A lid that holds a coated optical fibre down on its bed while the fibre is fed, welded and then pulled with up to 2.4 N. The same part serves left and right. Dimensions in mm from the fibre's line, rearward, and up from the bed's top:
- Hinge pin 2 across, 12.5 in front and 0.7 up, between two bed knuckles 12.4 apart.
- Fibre coated to 0.25 or 0.9 across, in a 120-degree groove 0.2 deep in the bed's top.
- Rubber pad, 10 along the fibre, 3 wide, 2 thick, glued under the lid over the fibre, its centre 3.5 from the lid's middle toward the weld.
- Disc magnet 6 x 3 flush in the bed, 5.8 behind the fibre. An equal one goes in the lid, 0.2 above it.
- About 6 N on the pad.
- Opened with one fingertip, by at least 90 degrees, to a stop. The bed's rear edge is 9.7 behind the fibre.
- Two per tool: 6,000 a year.

The pad has to meet the fibre before anything else touches. The magnets should then press on the pad alone. The lid's magnet post reaches 22.2 mm from the hinge and, with the lid level, stands 0.2 mm above the bed. If the lid's underside were 2 mm above the bed, the pad's own thickness, the post would land once the pad was 0.11 mm thinner or flatter. 6 N is 0.2 MPa on the pad and squeezes rubber of about 5 MPa by 0.08 mm, which would leave 0.03 mm for the pad's tolerance. So the underside is only 1.7 mm above the bed, and the lid rests on its pad 1.4 degrees short of level, its rim at least 0.7 mm clear. The post now lands only after 0.41 mm. That leaves 0.33 mm for tolerance, and ordinary rubber sheet of 2 mm varies by about 0.2. The magnets are 0.2 mm apart only with the lid level. With the lid at rest on its pad their gap is about 0.6 mm, which costs some of their pull. The magnets sit 18.3 mm from the hinge and the fibre 12.5, so 6 N on the pad needs 4.1 N from them. Beside a thin coating the bed takes part of it. A 0.9 coating stands 0.77 mm proud of the bed and, with the lowered underside, opens the magnets' gap to 1.8 mm until the rubber gives, so they pull least there. That pull, and the grip it gives, are to be tested with both coatings.

I die-cast it in zinc, which fills thin walls, and part the die at the hinge's axis. Under the arm, the die's lower half shapes the lid's front wall. If the wall leaned back there as it does beside the arm, it would lock that half by 0.11 mm. So it is filled out by 0.15 mm at the arm's underside, tapering to nothing at the hinge's height. The arm is 0.1 mm narrower than the heel, since at equal width it would overhang the heel's drafted sides by 0.03 mm and lock there too. The hinge hole is drilled and reamed to 2.03 mm, since a loose hinge would let the pad wander.

The knuckle is 12 mm wide, and its square heel meets the bed as the opening stop. The rear edge overhangs the bed by 3.9 mm for a fingertip, with three small ribs on top. The lid is symmetrical, so the pad can go on either side of its middle.

The part in CadQuery (millimetres):

```python
"""Clamp lid. x = 0 is its middle, y = 0 the fibre's line; z = 0 lies 3.8 below the bed's top."""

import math
import cadquery as cq

DRAFT = 1
SIDES = (1, -1)
CLAMP_MAGNET = (6, 3)
PAD_T = 2
BED_TOP = 3.8
LID_AXIS = (-12.5, 4.5)
LID_R = 2.5
LID_ARM = 6
LID_MAGNET = 5.8
LID_REAM = 2.03
PAD_PROUD = 0.3  # with the lid level, the pad would reach so far below the bed's top: it lands well before the magnet post
LID_ROOF, LID_POLE = BED_TOP + PAD_T - PAD_PROUD, BED_TOP + 0.2

hy, hz = LID_AXIS


def across(points, x0, x1):
    """A side view (y, z) drawn along x; its ends are drafted up and down from the parting."""
    middle, half = (x0 + x1) / 2, abs(x1 - x0) / 2
    body = (
        cq.Workplane("YZ", origin=(middle, 0, 0))
        .polyline([p[:2] for p in points])
        .close()
        .extrude(2 * half, both=True)
    )
    for p in points:
        if len(p) > 2:
            body = body.edges(cq.selectors.NearestToPointSelector((middle, p[0], p[1]))).fillet(p[2])
    end = half - 40 * math.tan(math.radians(DRAFT))
    ends = (
        cq.Workplane("XZ", origin=(middle, 0, hz))
        .polyline([(end, -40), (half, 0), (end, 40), (-end, 40), (-half, 0), (-end, -40)])
        .close()
        .extrude(100, both=True)
    )
    return body.intersect(ends)


lid = across([(-6.5, hz), (-6.3, 8, 1), (7, 8.3, 6), (13.5, 7), (13.6, hz)], -10.5, 10.5)
for s in SIDES:
    lid = lid.union(
        across([(-6.6, hz), (-6.4, 8.4, 1.2), (7, 8.7, 6), (13.5, 7.4), (13.6, hz)], s * 8.5, s * 10.7)
    )

# arm
arm_y = (hy - 1, 2.5)
arm = (
    cq.Workplane("XY", origin=(0, sum(arm_y) / 2, hz + 2))
    .placeSketch(cq.Sketch().rect(2 * LID_ARM - 0.1, arm_y[1] - arm_y[0]).vertices().fillet(2))  # within the heel's drafted sides
    .extrude(9.5 - (hz + 2), taper=4)
)
lid = lid.union(arm)

# under the arm the front wall leans the other way, to leave the die's lower half
lid = lid.union(across([(-6.5, hz), (-6.54, hz + 2), (-6, hz + 2), (-6, hz)], -LID_ARM, LID_ARM))

# its square heel is the stop
lid = lid.union(
    across(
        [
            (hy - LID_R, hz - LID_R),
            (hy - LID_R, hz),
            (hy - LID_R + 0.1, 9.4, 2.4),
            (hy + LID_R, 9.4),
            (hy + LID_R, hz - LID_R, 2.4),
        ],
        -LID_ARM,
        LID_ARM,
    )
)

# grip ribs
ribs = (
    cq.Workplane("YZ")
    .pushPoints([(y, 8.2 - (y - 7) * 0.2) for y in (8.3, 9.9, 11.5)])
    .circle(0.8 / 2)
    .extrude(4.5, both=True)
)
lid = lid.union(ribs)

# room for the pad
pocket_y = (-5.2, 11.5)
pocket = (
    cq.Workplane("XY", origin=(0, sum(pocket_y) / 2, hz))
    .rect(17.6, pocket_y[1] - pocket_y[0])
    .extrude(LID_ROOF - hz)
    .edges("|Z")
    .fillet(1)
)
lid = lid.cut(pocket)

# magnet post, and its pocket with room for glue
pole = cq.Workplane("XY", origin=(0, LID_MAGNET, LID_POLE))
lid = lid.union(pole.circle((CLAMP_MAGNET[0] + 1.8) / 2).extrude(LID_ROOF - LID_POLE))
lid = lid.cut(pole.circle((CLAMP_MAGNET[0] + 0.05) / 2).extrude(CLAMP_MAGNET[1]))

# hinge pin hole
pin = cq.Workplane("YZ").center(hy, hz).circle(LID_REAM / 2).extrude(LID_ARM + 1, both=True)
result = lid.cut(pin)
```
